Owners set a mower's cutting height by hand, under a lid at the rear. The knob also shows the setting and limits the range.

Knob axis; z = 0 on the deck.

- Gear stem: hexagon socket from z 3 down to z -7, 10.2 across flats at its mouth and 10.0 at its floor. A 3.5 thread-forming screw comes up through its floor and ends at z 0.
- Sleeve round the stem: 23 outside, top at z 3. An O-ring lies in an open seat there, 18.6 in diameter, and must be kept in.
- Index: a block 2.4 wide, from radius 24.5 to 31.5, up to z 3.5.
- Seven settings, 54 degrees apart. The knob must stop against the index at both ends, 324 degrees in all.
- Free space: radius 35, height 35.
- Up to 0.45 N m, with wet or gloved fingers. Rain can reach it while the lid is open.
- 10,000 a year.

Grip, scale, stop and drive can all be one moulding. ASA stands sun and rain.

The handle is about 36 mm across with twelve rounded ribs for wet fingers, and its top is at z 17. At 0.45 N m the fingers push with only 0.45 / 0.018 = 25 N in all. The shell is hollow, with a 2.4 mm top. Under it the peg's walls are about 4 mm thick, 5 mm at its rib, and the ring's 2.1 mm, so both will leave sink marks. They harm only the looks, and a top dished 0.5 mm deep over 22 mm hides them. In the model the top is still flat.

Below it a skirt of 24 mm radius carries seven ticks, 54 degrees apart, which pass the index. They are all alike and alone would not tell which setting the knob stands at, so figures 1 to 7 stand beside them, 3 mm high and sunk 0.3 mm. Each is upright at the index for an owner behind the mower. Seen from above, 1, the lowest cut, belongs to the tick 18 degrees clockwise from the tab's middle, and the rest follow clockwise. A tab on the skirt reaches out to radius 28 and overlaps the index by 3.5 mm. It is wide enough to meet it after 162 degrees either way, so the range ends at the knob and hard twisting does not reach the gears.

A hexagon peg of 10 mm runs down to the socket's floor and takes the screw from below, so none shows. Round it a ring comes down to z 3 and covers the outer half of the O-ring's seat, which keeps the O-ring in.

The hexagon goes in six ways, but the gear on the stem has 19 teeth, 18.9 degrees apart, so only the way drawn suits the notches of the settings. The other five would put stop and scale 3 to 9.5 degrees out, and an end setting could be lost. So one flat of the peg has a rib down its length, 2 mm wide and 1 mm high. Seen from above, it lies 90 degrees counterclockwise from the tab's middle. The peg's end is 9.8 mm across flats, so in a wrong way the rib overlaps the socket's mouth by 9.8 + 1 - 10.2 = 0.6 mm. A rib of 0.6 mm would overlap it by only 0.2 mm and could be forced in.

The designer of the gear is asked for a groove down the whole socket, in the flat that faces the rib at the middle setting. It must be 2.6 mm wide and 1.2 mm deep at the mouth, with the same draft as the flats, so that the hexagon and not the rib takes the torque. Until the socket has it, the knob does not go in.

CAD program (CadQuery, mm):

```python
"""Height knob, on its own axis and at the middle setting. Here z = 0 is the lawn, and the deck lies at DECK_Z; the index lies toward -x."""

import math
import cadquery as cq

SMALL_PILOT = 2.8
DECK_Z = 226
TICKS = 7
NOTCH_ANGLE = 18
GEAR_TEETH = 19
CAM_TEETH = 57
CAM_TURN = NOTCH_ANGLE * (TICKS - 1) / 2
KNOB_TURN = CAM_TURN * CAM_TEETH / GEAR_TEETH
SLEEVE_Z = (190, 229)
STEM_FLOOR = 219
KNOB_R = 24
KNOB_TOP = 243
KNOB_HEX = 10
INDEX_W = 2.4
# Strokes of the figures: middle (x to the right, y up), width and height
STROKES = {"a": (0, 1.3, 1.8, 0.4), "b": (0.7, 0.65, 0.4, 1.7), "c": (0.7, -0.65, 0.4, 1.7), "d": (0, -1.3, 1.8, 0.4), "e": (-0.7, -0.65, 0.4, 1.7),
           "f": (-0.7, 0.65, 0.4, 1.7), "g": (0, 0, 1.8, 0.4), "stem": (0, 0, 0.4, 3), "flag": (-0.25, 1.3, 0.9, 0.4)}
FIGURES = [("stem", "flag", "d"), "abged", "abgcd", "fgbc", "afgcd", "afgedc", "abc"]  # 1 to 7


def tan(degrees):
    return math.tan(math.radians(degrees))


def turned(points):
    """An (r, z) profile revolved about z."""
    return cq.Workplane("XZ").polyline(points).close().revolve(360, (0, 0, 0), (0, 1, 0))


def peg(d, z0, z1, draft=0):
    """A round boss, pin or hole of diameter d at z0 that narrows by its draft toward z1."""
    return turned([(0, z0), (d / 2, z0), (d / 2 - abs(z1 - z0) * tan(draft), z1), (0, z1)])


top = KNOB_TOP - 2.4
knob = turned([(0, KNOB_TOP), (16, KNOB_TOP), (17.5, KNOB_TOP - 1.5), (18, DECK_Z + 3.5), (KNOB_R, DECK_Z + 3.5), (KNOB_R, DECK_Z + 1), (15.6, DECK_Z + 1), (15.2, top), (0, top)])

# tab that meets the index at both ends of the scale
corners = []
for s, r in ((-1, 20), (-1, KNOB_R + 4), (1, KNOB_R + 4), (1, 20)):
    a = math.radians(s * (180 - KNOB_TURN))
    y = s * -INDEX_W / 2
    corners.append((r * math.cos(a) - y * math.sin(a), r * math.sin(a) + y * math.cos(a)))
knob = knob.union(cq.Workplane("XY", origin=(0, 0, DECK_Z + 1)).polyline(corners).close().extrude(2.5))

# ribs for the fingers
finger_rib = peg(3, DECK_Z + 3, KNOB_TOP - 2, 1).val()
knob = knob.union(cq.Workplane("XY").polarArray(17.5, 15, 360, 12).eachpoint(lambda loc: finger_rib.moved(loc)))

knob = knob.union(turned([(8.5, SLEEVE_Z[1]), (10.2, SLEEVE_Z[1]), (10.4, top + 1), (8.3, top + 1)]))

stem_length = top + 1 - STEM_FLOOR
less = 2 * stem_length * tan(0.6)
stem_hex = KNOB_HEX + 2 * (top + 1 - SLEEVE_Z[1]) * tan(0.6)
knob = knob.union(
    cq.Workplane("XY", origin=(0, 0, top + 1))
    .polygon(6, stem_hex / math.cos(math.pi / 6))
    .workplane(offset=-stem_length)
    .polygon(6, (stem_hex - less) / math.cos(math.pi / 6))
    .loft(ruled=True)
)
# key on one flat, 2 wide and 1 high at the socket's mouth: the peg goes in one way only
knob = knob.union(
    cq.Workplane("XY", origin=(0, KNOB_HEX / 2, top + 1))
    .rect(2.26, 2.26)
    .workplane(offset=-stem_length)
    .rect(2.26 - less, 2.26 - less)
    .loft(ruled=True)
)
knob = knob.cut(peg(SMALL_PILOT + 0.15, STEM_FLOOR, top, 0.8))

# a tick for each 5 mm of cutting height
knob = knob.cut(
    cq.Workplane("XY", origin=(0, 0, DECK_Z + 3.5))
    .polarArray(KNOB_R - 2, 180 - KNOB_TURN, 2 * KNOB_TURN, TICKS)
    .rect(5, 1)
    .extrude(-0.5)
)

# a figure beside each tick, upright at the index; 1 is the lowest cut
for k, figure in enumerate(FIGURES):
    strokes = cq.Sketch()
    for x, y, width, height in [STROKES[stroke] for stroke in figure]:
        strokes = strokes.push([(KNOB_R - 2.5 - y, 2.2 + x)]).rect(height, width).reset()
    knob = knob.cut(
        cq.Workplane("XY", origin=(0, 0, DECK_Z + 3.5))
        .transformed(rotate=(0, 0, KNOB_TURN - 180 - k * 2 * KNOB_TURN / (TICKS - 1)))
        .placeSketch(strokes.clean())
        .extrude(-0.3)
    )

result = knob
```
